We need the right-hand wing tip of a survey aircraft, from the last wing seam outward, ending in an upturned winglet to cut induced drag.

The datum is the seam plane, 1,440 mm from the aircraft's middle, at the 30 % chord point. There the section is NACA 3413 with a 228 mm chord. A 6 mm wing rib stands 3 mm proud of the seam. Its outline lies 1.2 mm inside the section and ends at 72 % of the chord. Half the aircraft's span may not exceed 2 m.

The tip also carries a green position light with an 8 mm stem and a 12 mm lens, on the underside near the leading edge. Its two wires arrive through a 16 mm hole in the rib, 24 mm behind the datum point.

At full manoeuvre the tip lifts about 50 N, centred 130 mm outboard. Forty a year, for outdoor service.

The shape is curved everywhere and there are only forty a year, so a mould is hard to justify. It is sintered in PA12 as one hollow piece and painted.

The chord falls from 228 to 138 mm over 275 mm. A short bend then turns the section up to 87°, and the winglet rises to 242 mm above the datum, swept back. The whole reaches about 312 mm outboard, well inside the half span.

The skin is 1.1 mm at the tip and 1.2 mm in the winglet. The hollow is continuous from the open root to the solid cap, so powder runs out at the root, and the rib slides in there for bonding. A web at 72 % of the chord stiffens the skins.

The load gives 50 N × 130 mm = 6.5 N m at the seam. With the skins about 27 mm apart, that is 240 N in each, spread over some 160 mm of bonded edge.

A 14 mm boss with an 8.2 mm bore holds the light 22 mm outboard of the seam.

CAD program (CadQuery, mm):

```python
"""Starboard winglet.

x to port, y aft, z up. The origin lies on the aircraft's middle plane, level and in line with the datum point,
so the seam is at x = -1440. The port tip is drawn first, at positive x, and then mirrored.
"""

import math
import cadquery as cq

PORT = (1, 0, 0)
AFT = (0, 1, 0)
UP = (0, 0, 1)
DOWN = (0, 0, -1)

BOND = 0.1  # glue line
TIP_CHORD = 228
THICK = 0.13
CAMBER = 0.03
SKIN = 1.1
SPAR_AT = 0.30
WEB_AT = 0.72
TIP_X = 1440
TIP = [(TIP_X, 0, 0, TIP_CHORD, THICK, CAMBER, 0), (1532, 3, 1, 212, 0.125, CAMBER, 0), (1624, 15, 4, 183, 0.12, CAMBER, 2), (1715, 40, 10, 138, 0.11, 0.02, 5)]
TIP_BEND = [TIP[-1], (1726, 44, 14, 134, 0.11, 0.02, 32), (1735, 48, 22, 130, 0.11, 0.01, 60), (1738, 53, 34, 126, 0.11, 0.01, 87)]
WINGLET = [TIP_BEND[-1], (1748, 166, 228, 66, 0.11, 0.01, 87)]
WINGLET_CAP = [WINGLET[-1], (1748.4, 173, 236, 59, 0.1, 0.01, 87), (1748.7, 186, 242, 40, 0.07, 0.01, 87)]
LIGHT = cq.Plane((1462, -46, -12), PORT, DOWN)


def post(d, z0, z1, at):
    """A boss along the z of a frame."""
    return cq.Workplane(at).workplane(offset=z0).circle(d / 2).extrude(z1 - z0)


def spanwise(x, y, z, roll):
    """The frame along the chord at a point: its x is aft, its y up, its z to port, rolled up by an angle."""
    roll = math.radians(roll)
    return cq.Location(cq.Plane((x, y, z), AFT, (math.cos(roll), 0, math.sin(roll))))


def mean_line(u, camber):
    def height(u):
        return camber * (1 - ((u - 0.4) / (0.4 if u < 0.4 else 0.6)) ** 2)
    return height(u) - height(SPAR_AT)


def half_depth(u, chord, thick):
    # The trailing edge keeps 1.1
    return 5 * thick * chord * (0.2969 * math.sqrt(u) - 0.126 * u - 0.3516 * u ** 2 + 0.2843 * u ** 3 - 0.1036 * u ** 4) + 0.55 * u


def foil(chord, thick, camber, inset=0.0, cell=(0, 1)):
    """A NACA section about its 30 % chord point, or a cell of it that far inside the skin."""
    def point(s):
        u = s * s
        return cq.Vector((u - SPAR_AT) * chord, mean_line(u, camber) * chord + half_depth(u, chord, thick) * (1 if s > 0 else -1), 0)

    def curve(s0, s1, count):
        steps = [s0 + (s1 - s0) * k / count for k in range(count + 1)]
        points = [point(s) + (point(s + 1e-4) - point(s - 1e-4)).normalized().cross(cq.Vector(UP)) * inset for s in steps]
        return cq.Edge.makeSpline(points, parameters=list(range(count + 1)))

    front, back = (math.sqrt(u) for u in cell)
    skins = [curve(back, front, 5), curve(-front, -back, 5)] if front else [curve(back, -back, 24)]
    ends = [cq.Edge.makeLine(a.endPoint(), b.startPoint()) for a, b in zip(skins, skins[::-1])]
    return cq.Wire.assembleEdges([*skins, *ends])


def tip_body(rows, inset=0.0, cell=(0, 1)):
    return cq.Solid.makeLoft([foil(chord, thick, camber, inset, cell).moved(spanwise(x, y, z, roll)) for x, y, z, chord, thick, camber, roll in rows])


def make_port_winglet():
    tip = cq.Workplane(obj=tip_body(TIP))
    for rows in (TIP_BEND, WINGLET, WINGLET_CAP):
        tip = tip.union(tip_body(rows))
    tip = tip.cut(tip_body(TIP, SKIN, (0, WEB_AT)))
    tip = tip.cut(tip_body(TIP, SKIN, (0.73, 0.9)))
    for rows in (TIP_BEND, WINGLET):
        tip = tip.cut(tip_body(rows, SKIN + 0.1, (0.08, 0.7)))
    return tip.union(post(14, -5, 4, LIGHT)).cut(post(8 + 2 * BOND, -6, 5, LIGHT))


result = make_port_winglet().mirror("YZ")
```
